- We need 300,000 a year of a small spring with two jobs in a residual-current breaker: it returns the leakage handle to off, and it presses that handle's pawl toward the rail.
- Positions are from the handle's pivot axis, seen from the right, x up and y to the front.
- Seat: the handle's hub, at most 4.4 mm in diameter. Axial room is 2.0 mm, between the pawl and the housing's side.
- Handle end: a 1.8 mm crank pin at (1.6, 4.0) at off, standing 1.0 mm out of the pawl. Switching on turns it 85° clockwise.
- Pawl end: a 1.4 mm peg across the whole room, at (9.9, -1.7) at off and about (14.1, -2.0) at on.
- Force on the peg: 0.1 to 0.3 N, because a relay with only 1.8 N at its pin has to lift the pawl.
- Life: 10,000 switchings, dry.

One torsion spring between crank pin and pawl does both jobs: as it unwinds, one leg drives the handle to off and the other presses the pawl toward the rail. It is coiled from spring steel wire.

The relay's small force sets the wire. At 0.3 mm, with 4.5 turns of 5.1 mm mean diameter, the rate is 206,000 x 0.3⁴/(64 x 5.1 x 4.5) = 1.1 Nmm per radian. It is wound 70° at off and about 150° at on, so it gives 1.4 and 3 Nmm. On the peg that is about 0.15 and 0.2 N. Wire of 0.5 mm would press 7.7 times as hard, and its turns would not fit in 2.0 mm.

At off the coil is 1.8 mm long and 4.8 mm inside, so it still turns freely on the hub when tightened at on.

The peg moves outward as the handle rises. The long leg is therefore 14.8 mm, about 1 mm more than it needs at on. The short leg is 3.3 mm and ends 1 mm past the crank pin.

The model, in FreeCAD:

```python
"""Leakage spring, drawn as fitted at off, where it is already wound by 70°.

Relaxed, as it has to be coiled, it has 1549° of turns, not 1619°, and is 5.0 mm inside.
The z axis is the handle's pivot axis and points to the right. Turned 101° anticlockwise
about it, the spring lies in the brief's x and y.
"""

import math
import FreeCAD as App
import Part
from FreeCAD import Vector

LEAKAGE_SPRING = (0.3, 2.55, 0.33, 1619, 3.3, 14.8)


def polar(r, angle, about=(0, 0)):
    a = math.radians(angle)
    return about[0] + r * math.cos(a), about[1] + r * math.sin(a)


def wire(path, diameter):
    start = path.Edges[0]
    first = start.FirstParameter
    circle = Part.Circle(start.valueAt(first), start.tangentAt(first), diameter / 2)
    return path.makePipeShell([Part.Wire(circle.toShape())], True, False)


def torsion_spring(size, radius, pitch, wound, first, last):
    rise = pitch * wound / 360
    coil = Part.makeHelix(pitch, rise, radius).Edges[0]
    leg_1 = Part.makeLine(Vector(radius, -first, 0), Vector(radius, 0, 0))
    leg_2 = Part.makeLine(
        coil.Vertexes[-1].Point,
        Vector(*polar(last, wound + 90, polar(radius, wound)), rise),
    )
    return wire(Part.Wire([leg_1, coil, leg_2]), size)


result = torsion_spring(*LEAKAGE_SPRING)
Part.show(result)
```
